- Seats a drone's landing-leg tube against the sloping floor of its plastic hopper.
- Datum: the tube's axis, lengthwise position from the middle between the two bolts.
- Tube: 28.6 mm outside, straight for 60 mm each way.
- Hopper floor: flat, parallel to the tube, 25.0 mm from its axis; polyethylene, 4 mm thick.
- Toward the rear the flat runs out on a slant into a 30 mm radius: 41 mm from the middle under the tube's axis, 30 mm at 23 mm down the slope from it, and 51 mm at 23 mm up the slope.
- Two M5 threaded inserts in that floor, 22 mm either side of the middle. Their flanges are 10 mm across and stand 1 mm proud.
- The bolts pass through the tube from a cap on its far side.
- In a hard landing about 740 N presses the tube toward the hopper.
- Mud and fertiliser; 8,000 a year.

Polyethylene creeps under a point load, so the saddle must spread the tube's push. I give it a face of 104 x 46 mm. An 11 mm groove, 1.1 mm deep, runs along the middle and clears the insert flanges, so the saddle bears on the floor and not on the metal. That leaves 3,640 mm². At the rear the floor curves away under the saddle's end, by up to 22 mm of its length at one corner, and about 400 mm² there does not bear. The other 3,240 mm² carry 740 N at about 0.23 MPa, which is still low.

The 10.7 mm between tube and floor would be a heavy block if solid, and it would sink in the mould. Five pockets from the tube's side leave a 3.4 mm floor (2.3 mm at the groove), 3 mm side walls, and end walls and cross ribs that are cut to the tube's radius. The bolts pass through pockets, with a rib close on each side.

The saddle ends 1 mm short of the tube's centre line, so the cap clamps the tube before the two halves can touch. PA6-GF30 is stiff enough, and 8,000 a year suit injection moulding.

The model, in FreeCAD:

```python
"""Leg saddle."""

import math
import FreeCAD as App
import Part
from FreeCAD import Vector

DRAFT = 1  # mouldings
COVE = 1.5
CLEAR = {2.9: 3.2, 3: 3.4, 4: 4.5, 4.2: 4.6, 5: 5.5, 6: 6.6, 8: 8.2}  # clearance holes by screw
HOPPER_X = 530
HOPPER_SIDE_LOW = 330
HOPPER_LOW = 200
FLOOR_X = 222
SIDE_SLOPE = math.atan2(HOPPER_SIDE_LOW - HOPPER_LOW, HOPPER_X - FLOOR_X)
LEG_D = 28.575
LEG_RAIL = (272, 194)
SADDLE_L = 104
SADDLE_BOLTS = (-22, 22)


def span(x0, x1, y0, y1, r, z):
    corners = [(x1 - r, y1 - r, 0), (x0 + r, y1 - r, 90), (x0 + r, y0 + r, 180), (x1 - r, y0 + r, 270)]
    arcs = [Part.makeCircle(r, Vector(x, y, z), Vector(0, 0, 1), a, a + 90) for x, y, a in corners]
    edges = []
    for arc, following in zip(arcs, arcs[1:] + arcs[:1]):
        edges += [arc, Part.makeLine(arc.valueAt(arc.LastParameter), following.valueAt(following.FirstParameter))]
    return Part.Wire(edges)


def prism(x0, x1, y0, y1, r, z0, z1, draft):
    """The face at z0 drawn to z1, narrowing by the draft on its way."""
    d = abs(z1 - z0) * math.tan(math.radians(draft))
    return Part.makeLoft([span(x0, x1, y0, y1, r, z0), span(x0 + d, x1 - d, y0 + d, y1 - d, r - d, z1)], True, True)


# The hopper's sloping floor on one side; its normal looks out and down.
slope_normal = Vector(math.sin(SIDE_SLOPE), 0, -math.cos(SIDE_SLOPE))
SADDLE_RISE = Vector(LEG_RAIL[0] - FLOOR_X, 0, LEG_RAIL[1] - HOPPER_LOW).dot(slope_normal)

bolts = [(x, 0) for x in SADDLE_BOLTS]
saddle = prism(-SADDLE_L / 2, SADDLE_L / 2, -23, 23, 6, -SADDLE_RISE, -1, DRAFT)
floor_z = 3.4 - SADDLE_RISE
saddle = saddle.cut([
    prism(a, b, -20, 20, 3, -1, floor_z, DRAFT)
    for a, b in ((-48.5, -34), (-31, -13), (-10, 10), (13, 31), (34, 48.5))
])
inside_corners = [e for e in saddle.Edges if abs(e.CenterOfMass.z - floor_z) < 0.001]
saddle = saddle.makeFillet(COVE, inside_corners)

leg = Part.makeCylinder(LEG_D / 2, 2 * SADDLE_L, Vector(-SADDLE_L, 0, 0), Vector(1, 0, 0))
holes = [Part.makeCylinder(CLEAR[5] / 2, SADDLE_RISE + 1, Vector(x, y, -SADDLE_RISE - 1)) for x, y in bolts]
groove = Part.makeBox(SADDLE_L + 2, 11, 2.1, Vector(-SADDLE_L / 2 - 1, -5.5, -SADDLE_RISE - 1))
saddle = saddle.cut(leg).cut(holes).cut(groove)

result = saddle.removeSplitter()
Part.show(result)
```
